- Connects the customer's tool to the hollow rod of an electric press cylinder, and closes the rod's front.
- Datum: the rod's front face. The rod is 49.96 mm outside, with an M40 x 1.5 internal thread 27 mm deep.
- Tool: M32 x 1.5 internal thread, up to 30 mm deep, locked by a nut 12 mm long.
- At assembly, the rod's 50 mm bush and its wiper slide on over this part.
- 15 kN in push and pull, with 30 N sideways from the tool.
- The joint to the rod is tightened to 120 Nm, and no tool may touch the rod's running surface. The rod is held by two 6 mm holes for a pin spanner, 228 mm behind its front face, where its bush never runs.
- Splashes, some dust. Yearly need: 400.

Everything here is round and threaded, so it is turned from bar in two chuckings. I choose 42CrMo4 because tools are screwed on and off this thread for years; blackening is enough protection under a film of oil.

The stud is 50 mm long: 30 mm for the tool, 12 for the locknut, and the rest for the thread relief and some adjustment. That relief, 29.6 mm across, is the weakest section, and 15,000 / 688 mm² is only 22 MPa.

An 11 mm collar seats on the rod's face, so the joint tightens against a shoulder. It measures 49.8 mm, slightly less than the rod, and bush and wiper pass over it. A 6 mm hole in its side takes a pin spanner for the 120 Nm. Behind it the M40 x 1.5 plug is 25 mm long, short of the thread's 27, so it never bottoms.

The part in CadQuery (millimetres):

```python
"""Rod end. z = 0 is the stud's tip, and z runs toward the rod, whose front face is at z = 61."""

import cadquery as cq

EDGE = 0.5  # lead-in chamfer
FINE = 1.5  # pitch of the rod's threads
RELIEF, RELIEF_DEPTH = 4, 1.2  # behind these threads
ROD_D = 50
STUD_D, STUD_L, COLLAR_L, STUD_TIP = 32, 50, 11, 1.8  # M32 x 1.5
COLLAR_D = ROD_D - 0.2  # bush and wiper pass over it
PLUG_D = 40
PLUG_L = 25
SPANNER_HOLE, SPANNER_DEPTH = 6, 5  # in the collar's side


def land(d, start, end):
    """A cylindrical step of the shaft, between two heights."""
    return cq.Workplane("XY", origin=(0, 0, start)).circle(d / 2).extrude(end - start)


stud = land(STUD_D, 0, STUD_L - RELIEF).faces("<Z").chamfer(STUD_TIP)
stud_relief = land(STUD_D - 2 * RELIEF_DEPTH, STUD_L - RELIEF, STUD_L)
collar = land(COLLAR_D, STUD_L, STUD_L + COLLAR_L).faces("<Z or >Z").chamfer(EDGE)
plug_relief = land(PLUG_D - 2 * RELIEF_DEPTH, STUD_L + COLLAR_L, STUD_L + COLLAR_L + RELIEF)
plug = land(PLUG_D, STUD_L + COLLAR_L + RELIEF, STUD_L + COLLAR_L + PLUG_L).faces(">Z").chamfer(FINE)

spanner_hole = (
    cq.Workplane("XZ", origin=(0, -COLLAR_D / 2, STUD_L + COLLAR_L / 2))
    .circle(SPANNER_HOLE / 2)
    .extrude(-SPANNER_DEPTH)
)

result = stud.union(stud_relief).union(collar).union(plug_relief).union(plug).cut(spanner_hole)
```
